The magnet core of a servo rotor is a stack of thin sheets, 80 mm long in all. Design the sheet; one outline must serve the whole stack.

From the rotor axis: the core is pressed on a knurled shaft seat, 32 mm over the knurl. Ten magnets stand round it in each of two rows, each row 40 mm long. A magnet is 18 mm wide and 4 mm thick, with a flat back, and its crown must lie on a 70 mm circle. The rear row has to be turned 3° against the front row, to smooth the torque.

The magnets are glued on, and the glue needs help in placing them. Torque peaks at 36 Nm, speed at 4,000 r/min. The stack is built up on pins and must hold together before it is pressed on. The strip, shared with the stator, is 0.5 mm thick, so 4,000 motors a year take 640,000 pieces.

At 640,000 a year the sheet is blanked in a progressive die from M400-50A strip, 0.5 mm thick, so 160 make the stack. The strip's varnish bonds them when baked.

Ten flats lie 31 mm from the axis, which brings the crown of a 4 mm magnet to 35 mm. Each flat is 18.2 mm wide between ridges 0.8 mm high. The ridges place the magnet sideways while the glue sets.

The bore is 31.95 mm, a 0.05 mm press on the shaft.

Ten 9 mm holes on radius 23 lighten the core and take the stacking pins. They lie 1.5° off the middle of the flats. When the rear half of the sheets is turned over on the same pins, its flats move by twice that, which gives the 3° without a second die. The holes sit under the magnets' middles, where the flux divides. Between the poles, where it is strongest, the sheet keeps its full depth. The steel left is 2.5 mm to the bore and 3.5 mm to the flat.

CAD program (build123d, mm):

```python
"""Rotor lamination."""

from math import atan2, cos, degrees, hypot, radians, sin
from build123d import *

CORE_GRIP = 0.05
LAM_T = 0.5  # the sheets of the core are baked together by their varnish
CORE_SEAT_D = 32
POLES = 10
ROTOR_D = 70
MAGNET_T = 4
MAGNET_W = 18
SKEW = 3
CORE_FLAT = ROTOR_D / 2 - MAGNET_T
CORE_HOLE_D, CORE_HOLE_R, RIDGE_H = 9, 23, 0.8


def polar(r, angle):
    return r * cos(radians(angle)), r * sin(radians(angle))


def circle_of(r, count, first=0):
    return [polar(r, first + 360 * k / count) for k in range(count)]


def core_outline():
    """Ten flats for the magnets, with a ridge between each two."""
    edge = MAGNET_W / 2 + 0.1
    pole = [(CORE_FLAT + RIDGE_H, -edge), (CORE_FLAT, -edge), (CORE_FLAT, edge), (CORE_FLAT + RIDGE_H, edge)]
    return [polar(hypot(x, y), degrees(atan2(y, x)) + 360 * k / POLES) for k in range(POLES) for x, y in pole]


CORE_HOLES = circle_of(CORE_HOLE_R, POLES, SKEW / 2)  # the rear half of the sheets is turned over on the same stacking pins, which sets the skew

with BuildPart() as p:
    with BuildSketch():
        Polygon(*core_outline(), align=None)
        Circle((CORE_SEAT_D - CORE_GRIP) / 2, mode=Mode.SUBTRACT)
        with Locations(*CORE_HOLES):
            Circle(CORE_HOLE_D / 2, mode=Mode.SUBTRACT)
    extrude(amount=LAM_T)

result = p.part
```
